The rotor of a small peristaltic pump stands on its motor's shaft and needs a second bearing at its upper end, in a part that also keeps the tube's track from lifting. Taking the shaft's axis and this part's underside as datum, the rotor's 3.96 mm journal rises 7.5 mm into a sintered bush of 4 x 8 mm, 8 long; the only support is the top of a wall from y 19 to 26, with M3 threads 10 deep at x ±8, y 22.5. The rollers push the rotor toward that wall with 25 N, 7.5 mm below the underside, a load shared with the motor's bearings; the track, 54 mm wide and 0.2 mm below, is pinched at both sides by the user's fingers and slides out toward -y, and 800 pumps are built a year.

This is a bearing plate held along one edge, because the track must slide out freely on the other sides. It is milled from 6061-T6 and is 8 mm thick, so the bush is held over its whole length. Even if the bush took all of the rollers' push, the pressure in its hole would be only 25 / (8 × 8) = 0.4 MPa.

On average the push points at the wall, midway between the two screws. With three rollers on a half turn of track it swings up to 30° to each side, so even if the bush took it all, about 25 × sin 30° × 22.5 = 280 N mm would twist the plate about them. Clamping with 1 kN each, at a friction of 0.15, the screws hold 2 × 150 × 8 = 2400 N mm. The screw heads sit in 6 mm counterbores, 4 deep: a 3 mm head disappears, and 4 mm of metal stays beneath it.

The plate is 48 mm wide, which leaves 3 mm of the track showing at each side for the fingers. Toward -y it reaches 25 mm from the axis, so it covers the rotor and holds the track down over the half turn where the tube is squeezed.

The part in build123d (millimetres):

```python
"""Pump cover."""

from build123d import *

CLEAR = {2.5: 2.9, 3: 3.4, 4: 4.5, 5: 5.5}
COVER_T = 8
PORT_WALL = (19, 26)
PORT_HALF = 27
COVER_SCREWS = [(x, sum(PORT_WALL) / 2) for x in (-8, 8)]
SEAT = 4
BELOW = (Align.CENTER, Align.CENTER, Align.MAX)
CUT = Mode.SUBTRACT


def holes(points, d):
    """Round holes in the open sketch."""
    with Locations(points):
        Circle(d / 2, mode=CUT)


def bores(places, d, depth):
    """Holes in the open part, each down from a place on its surface."""
    with Locations(places):
        Cylinder(d / 2, depth, align=BELOW, mode=CUT)


def pump_outline(half, end=PORT_WALL[1]):
    return [(-11, -25), (11, -25), (half, -14), (half, end), (-half, end), (-half, -14)]


with BuildPart() as cover:
    with BuildSketch():
        Polygon(pump_outline(PORT_HALF - 3), align=None)
        holes((0, 0), 8)
        holes(COVER_SCREWS, CLEAR[3])
    extrude(amount=COVER_T)
    bores([Pos(x, y, COVER_T) for x, y in COVER_SCREWS], 6, SEAT)

result = cover.part
```
